Outside air cools our wall-mounted inverter through a wet duct behind its sealed tub. The duct also hangs the unit. 30,000 a year.

In mm: x from the centreline, y back from the front, z up from the inverter's lowest edge. Tub's back y 130; wall y 233.

- Tub: M5 screws (±135,136/197/410/480), driven from inside it into clinch nuts in the duct, which need 6.4 holes.
- Wall bracket: 2 mm steel against the wall, 140 wide, 26 high, bearing edge z 447, touching along 44. Leave at least 10 play on each side and in height.
- Load: 850 N, at worst at y 0.
- Heat sink: x −136 to 92, z 254 to 377, back to y 230. Air must not bypass it; a 4.5 mm cable passes at x 137.
- Two fans at (x,y) = (±69,182), 92 m³/h together in service. Their grilles seat at z 73 and clip over edges at x ±17.5 and ±120.5. Latches: 7 wide, y 161.5 and 198, reaching 9.6 past those edges within the sheet's thickness, with barbs just above it that reach 11.1.
- Locking screw M6 at (47,24); M5 earth thread at the foot.
- Outlet gaps under 12.

One folded sheet can be air duct and hanger together. It is 2 mm galvanised steel, stamped and folded in a set of dies, which 30,000 a year justifies. Zinc protects it in the wet air.

A 160 x 37.5 slot drops over the bracket. Its upper edge carries 850/(44 × 2) = 10 MPa. Two legs reach down to z 6.5, so tipping pulls at the bracket with 850 × 233/440 = 450 N. If the back ended at z 74, that would be 531 N. One leg has an 8.5 hole for the locking screw, and a folded foot takes the earth thread.

Four flanges meet the tub at the eight screws. A baffle lanced from the back closes most of the gap right of the heat sink and leaves the cable its way. Ledges and a 35 mm divider carry the grilles, with notches for their latches.

The roof has 164 hexagons, 9 across flats. That is 0.0115 m², so air leaves at 0.0256/0.0115 = 2.2 m/s.

The model, in FreeCAD:

```python
"""Rear duct."""

import math
import FreeCAD as App
import Part
from FreeCAD import Vector

DEPTH = 233
SIDES = (-1, 1)
CLINCH_M5 = (5, 6.4, 8.7)


def both(*points):
    """Points (x, z) on the left and on the right."""
    return [(side * x, z) for side in SIDES for x, z in points]


def row(count, pitch, middle=0):
    return [middle + pitch * (k - (count - 1) / 2) for k in range(count)]


def grid(xs, ys=(0,)):
    return [(x, y) for x in xs for y in ys]


TUB_BACK = 130
DUCT_T, DUCT_FRONT, DUCT_BACK, DUCT_Z = 2, 146.5, 140.5, (73, 507.5)
DUCT_TOP_RISE, DUCT_EDGE, RELIEF = 2.5, TUB_BACK + 1, 2.5
FACET_X, FACET_DROP, FACET_RISE = 135.5, 3, (5.5, 8)  # the sides turn in at 45 degrees, above and below
DUCT_FLANGES, DUCT_FLANGE_X = ((126, 232), (400, 488)), 127
DUCT_SCREWS = both(*grid((135,), (136, 197, 410, 480)))  # clinch nuts for the tub's screws
LEG_X, LEG_Z, LEG_FOOT = (34.5, 95.5), 6.5, 16
HANG_SLOT, HANG_Z = (160, 37.5), 447
BAFFLE_X, BAFFLE_W, BAFFLE_Z, DIVIDER_W = 111.5, 37, (263, 370.5), 35
TABS_X, TAB_W, TAB_LENGTH = (70, -123), 16, 8
LOCK_AT, LOCK_HOLE, OUTER_EARTH = (47, 24), 8.5, (88.5, 223.5)
EARTH_TAP = dict(tap=5, pitch=0.8, h=0)  # M5 for a second earth wire
OUTLET_CELL, OUTLET_PITCH, OUTLET, OUTLET_Y = 9, 12.2, (21, 8), 180
FANS_X = (-69, 69)
FAN_Y = 182
LEDGE_X = 2 * FANS_X[1] - DIVIDER_W / 2
GRILLE_MOUTH = 44.5
LATCH_Y = (-20.5, 16)
LATCH_NOTCH = (61.3, 7.6)
SINK_Z = 315.5
SINK = (228, 123, 100)


def front(shape, y):
    """Places a shape drawn in XY at depth y as seen from the front: its x and y become the product's x and z."""
    return shape.transformed(App.Placement(Vector(0, y, 0), App.Rotation(Vector(1, 0, 0), 90)).toMatrix())


def polygon(corners):
    return Part.Face(Part.makePolygon([*corners, corners[0]]))


def outline(corners, radii):
    """A flat face through the corners, each rounded with its own radius (0 leaves it sharp)."""
    bends = []
    for before, corner, after, r in zip(corners[-1:] + corners[:-1], corners, corners[1:] + corners[:1], radii):
        if r:
            a, b = (before - corner).normalize(), (after - corner).normalize()
            half = a.getAngle(b) / 2
            reach = r / math.tan(half)
            middle = corner + (a + b).normalize() * (r / math.sin(half) - r)
            bends.append((corner + a * reach, middle, corner + b * reach))
        else:
            bends.append((corner, corner, corner))
    edges = []
    for (start, middle, end), following, r in zip(bends, bends[1:] + bends[:1], radii):
        if r:
            edges.append(Part.Arc(start, middle, end).toShape())
        edges.append(Part.LineSegment(end, following[0]).toShape())
    return Part.Face(Part.Wire(edges))


def span(x0, x1, y0, y1, r):
    return outline([Vector(x0, y0, 0), Vector(x1, y0, 0), Vector(x1, y1, 0), Vector(x0, y1, 0)], [r] * 4)


def patch(origin, u, v, u0, u1, v0, v1):
    """A rectangle in the plane of the directions u and v."""
    return polygon([origin + u * a + v * b for a, b in ((u0, v0), (u1, v0), (u1, v1), (u0, v1))])


def folded(t, base, *flanges):
    """Sheet metal from flats, each given by its sharp outside corners, anticlockwise as seen from inside.
    A flange is (the flat that it is bent from, its own corners); its first edge is the bend, with an inside radius of t."""
    flats = [base, *[corners for _, corners in flanges]]
    outlines = [[Vector(*corner) for corner in corners] for corners in flats]
    normals = [sum((a.cross(b) for a, b in zip(corners, corners[1:] + corners[:1])), Vector()).normalize() for corners in outlines]
    strips = [[] for _ in flats]
    solids = []
    for k, (root, _) in enumerate(flanges, 1):
        base_k = flats.index(root)
        start, end = outlines[k][:2]
        length = start.distanceToPoint(end)
        along = (end - start).normalize()
        normal, root_normal = normals[k], normals[base_k]
        inward = normal.cross(along)
        angle = normal.getAngle(root_normal)
        setback = 2 * t * math.tan(angle / 2)
        strips[k].append(patch(start, along, inward, -t, length + t, -t, setback))
        strips[base_k].append(patch(start, along, root_normal.cross(along), -t, length + t, -setback, t))
        tangent = start + inward * setback
        section = patch(tangent, along, normal, 0, length, 0, t)
        solids.append(section.revolve(tangent + normal * (2 * t), along * -1, math.degrees(angle)))
    for corners, normal, bends in zip(outlines, normals, strips):
        flat = polygon(corners).cut(bends).Faces[0]
        points = [v.Point for v in flat.OuterWire.OrderedVertexes]
        radii = [0.6 * t if min(p.distanceToPoint(corner) for corner in corners) < 0.01 else 0 for p in points]
        solids.append(outline(points, radii).extrude(normal * t))
    return solids[0].multiFuse(solids[1:]).removeSplitter()


def duct_side(y, z):
    """A point on the outside of the duct's right wall."""
    return DUCT_BACK + (DUCT_FRONT - DUCT_BACK) * (DEPTH - y) / (DEPTH - TUB_BACK), y, z


def duct_roof(x, y):
    return x, y, DUCT_Z[1] + DUCT_TOP_RISE * (DEPTH - y) / (DEPTH - TUB_BACK)


def duct_half():
    (low, high), clear = DUCT_Z, 3 * DUCT_T
    ends, roof_x = (DEPTH - clear, DUCT_EDGE), FACET_X - 1.5
    lower = [duct_side(y, low + duct_side(y, 0)[0] - FACET_X) for y in ends]
    upper = [duct_side(y, high - FACET_DROP - duct_side(y, 0)[0] + FACET_X) for y in ends]
    z0, z1 = lower[0][2] + 2 * DUCT_T, upper[0][2] - 2 * DUCT_T
    back = [(x, DEPTH, z) for x, z in ((-clear, low + 1), (LEG_X[0], low + 1), (LEG_X[0], LEG_Z), (LEG_X[1], LEG_Z), (LEG_X[1], LEG_Z + clear), (FACET_X, low + 2),
                                       (FACET_X, z0), (DUCT_BACK, z0), (DUCT_BACK, z1), (roof_x, z1), (roof_x, high), (-clear, high))]
    notched = [(y, z) for a, b in DUCT_FLANGES for y, z in ((DUCT_EDGE, a - RELIEF), (TUB_BACK + clear, a - RELIEF), (TUB_BACK + clear, a), (TUB_BACK, a),
                                                            (TUB_BACK, b), (TUB_BACK + clear, b), (TUB_BACK + clear, b + RELIEF), (DUCT_EDGE, b + RELIEF))]
    side = [duct_side(DEPTH, z1), duct_side(DEPTH, z0), duct_side(ends[0], z0), *lower, *[duct_side(*at) for at in notched], *upper[::-1], duct_side(ends[0], z1)]
    ledge = [(FACET_X, ends[1], low), (FACET_X, ends[0], low), (LEDGE_X, ends[0], low), (LEDGE_X, ends[1], low)]
    lower_facet = [*lower[::-1], ledge[1], ledge[0]]
    upper_facet = [*upper, *[(x - rise, y, z + rise) for (x, y, z), rise in zip(upper, FACET_RISE)][::-1]]
    screwed = [[duct_side(TUB_BACK, b), duct_side(TUB_BACK, a), (DUCT_FLANGE_X, TUB_BACK, a), (DUCT_FLANGE_X, TUB_BACK, b)] for a, b in DUCT_FLANGES]
    foot = [(LEG_X[1], DEPTH, LEG_Z), (LEG_X[0], DEPTH, LEG_Z), (LEG_X[0], DEPTH - LEG_FOOT, LEG_Z), (LEG_X[1], DEPTH - LEG_FOOT, LEG_Z)]
    roof = [duct_roof(*at) for at in ((-clear, DEPTH), (roof_x, DEPTH), (roof_x, ends[0]), (roof_x + DUCT_FRONT - DUCT_BACK, ends[1]), (-clear, ends[1]))]
    sheet = folded(DUCT_T, back, (back, side), (back, foot), (back, roof), (side, lower_facet), (lower_facet, ledge), (side, upper_facet), *[(side, flat) for flat in screwed])
    return sheet.common(Part.makeBox(200, 300, 600))


def duct_tabs():
    """What is lanced from the duct's back: x, width, z of its outer face, the side on which its window lies, length, and the window's reach."""
    baffle = (BAFFLE_X, BAFFLE_W, BAFFLE_Z[0] + DUCT_T, 1, DEPTH - DUCT_EDGE - 1, BAFFLE_Z[1] - BAFFLE_Z[0] - DUCT_T)  # closes the way past the heat sink
    divider = (0, DIVIDER_W, DUCT_Z[0], -1, DEPTH - DUCT_EDGE, 5)  # between the fans
    return [baffle, divider, *[(x, TAB_W, SINK_Z - way * (SINK[1] / 2 + 0.5), way, TAB_LENGTH, TAB_LENGTH - 0.5) for x in TABS_X for way in SIDES]]


def tab(x, w, z, way, length):
    """An L from the duct's back, with an inside radius of t at its bend."""
    section = [(DEPTH, z - way * 3 * t), (DEPTH, z), (DEPTH - length, z),
               (DEPTH - length, z - way * t), (DEPTH - t, z - way * t), (DEPTH - t, z - way * 3 * t)]
    return outline([Vector(x - w / 2, *at) for at in section], [0, 2 * t, 0, 0, t, 0]).extrude(Vector(w, 0, 0))


t, (columns, rows) = DUCT_T, OUTLET
up = Vector(0, 0, t)

half = duct_half()
part = half.fuse(half.mirror(Vector(0, 0, 0), Vector(1, 0, 0))).removeSplitter()

windows = [Part.makeCylinder(LOCK_HOLE / 2, t, Vector(*LOCK_AT, 0)),
           span(-HANG_SLOT[0] / 2, HANG_SLOT[0] / 2, HANG_Z - HANG_SLOT[1], HANG_Z, 1.5).extrude(up)]
for x, w, z, way, _, reach in duct_tabs():
    windows.append(span(x - w / 2 - RELIEF, x + w / 2 + RELIEF, z - way * 2 * t, z + way * reach, t / 2).extrude(up))
    for edge in row(2, w + RELIEF, x):
        windows.append(span(edge - RELIEF / 2, edge + RELIEF / 2, z - way * 3 * t, z, t / 2).extrude(up))
part = part.cut([front(window, DEPTH) for window in windows])

part = part.multiFuse([tab(x, w, z, way, length) for x, w, z, way, length, _ in duct_tabs()]).removeSplitter()

# notches for the grilles' latches
holes = [span(x + way * GRILLE_MOUTH, x + way * LATCH_NOTCH[0], *row(2, LATCH_NOTCH[1], FAN_Y + y), t / 2).extrude(up).translated(Vector(0, 0, DUCT_Z[0]))
         for x in FANS_X for way in SIDES for y in LATCH_Y]
holes += [Part.makeCylinder(CLINCH_M5[1] / 2, t, Vector(x, TUB_BACK, z), Vector(0, 1, 0)) for x, z in DUCT_SCREWS]
holes.append(Part.makeCylinder(EARTH_TAP["tap"] / 2, t, Vector(*OUTER_EARTH, LEG_Z)))
part = part.cut(holes)

roof_place = App.Placement(Vector(*duct_roof(0, OUTLET_Y)), App.Rotation(Vector(0, 0, 1), Vector(0, DUCT_TOP_RISE, DEPTH - TUB_BACK)))
corner_r = OUTLET_CELL / 2 / math.cos(math.radians(30))
hexagon = [(corner_r * math.cos(math.radians(a)), corner_r * math.sin(math.radians(a))) for a in range(30, 390, 60)]
outlet = []
for k, y in enumerate(row(rows, OUTLET_PITCH * math.sqrt(0.75))):
    for x in row(columns - k % 2, OUTLET_PITCH):
        cell = polygon([Vector(x + dx, y + dy, -2 * t) for dx, dy in hexagon]).extrude(Vector(0, 0, 3 * t))
        outlet.append(cell.transformed(roof_place.toMatrix()))
part = part.cut(outlet)

result = part.removeSplitter()
Part.show(result)
```
